A prosthetic hand's quick disconnect has a cam ring that must stay open while the hand is off and close when it is pushed home. This pin does both.

Distances run from the coupling's floor, along the pin, into the hand:
- Cam ring: 2.7 to 10.9 mm. It has a slot 1.9 mm wide for the pin. At each end of the slot a pocket, 3.2 mm in diameter and 1.2 mm deep, opens toward the hand.
- Hand body: from 11.0 mm, with a blind bore of 3.1 mm that ends at 17.4.
- Spring in that bore: 3 mm outside, 3.3 mm long with the hand on, pressing the pin outward with 2 N.

With the hand on, the floor must hold the pin clear of the ring. With it off, the pin drops into a pocket and resists the ring's springs, 0.54 N m at a radius of 8.6 mm. The ring is hardened steel, the body stainless; both are greased. We build 300 hands a year.

The ring's springs push on the pin with 0.54 N m / 8.6 mm = 63 N, and the pin must still slide. I turn it from phosphor bronze, which runs on both steels without seizing.

It has a head and a stem. The 3 mm head fits bore and pocket. The 1.6 mm stem passes the slot with 0.3 mm of play, so the ring can turn once the head is out.

The stem is 11.1 mm long. With its tip on the coupling's floor, the head's shoulder stands 0.2 mm clear of the ring. As the hand comes off, the pin moves 1.4 mm to the pocket's floor.

The head is 3 mm long, which leaves 3.3 mm for the spring and keeps 1.7 mm of head in the bore when the pin has dropped. The 63 N then shears a 3 mm section, 9 MPa. A 0.3 mm chamfer leads the tip through the slot.

CAD program (OpenSCAD, mm):

```openscad
// Latch pin. As the hand comes off, its head drops into the cam ring and keeps that open. Pushed home, it meets the coupling's floor, and the ring snaps shut.
//
// The pin lies along X, which runs into the hand. The coupling's floor, from which the brief measures, is at X = -42.

$fn = 96;

LATCH_D = 3.0;
LATCH_STEM_D = 1.6;
LATCH_X = [-30.9, -27.9];
COUPLING_X = [-45.0, -42.0];

// A profile of [x, radius] revolved about X.
module turned(profile) {
    rotate([0, 90, 0])
        rotate_extrude()
            polygon([for (p = profile) [p[1], p[0]]]);
}

tip = COUPLING_X[1];
neck = LATCH_X[0];
top = LATCH_X[1];
stem = LATCH_STEM_D / 2;

turned([
    [tip, 0],
    [tip, stem - 0.3],
    [tip + 0.3, stem],
    [neck, stem],
    [neck, LATCH_D / 2],
    [top, LATCH_D / 2],
    [top, 0]
]);
```
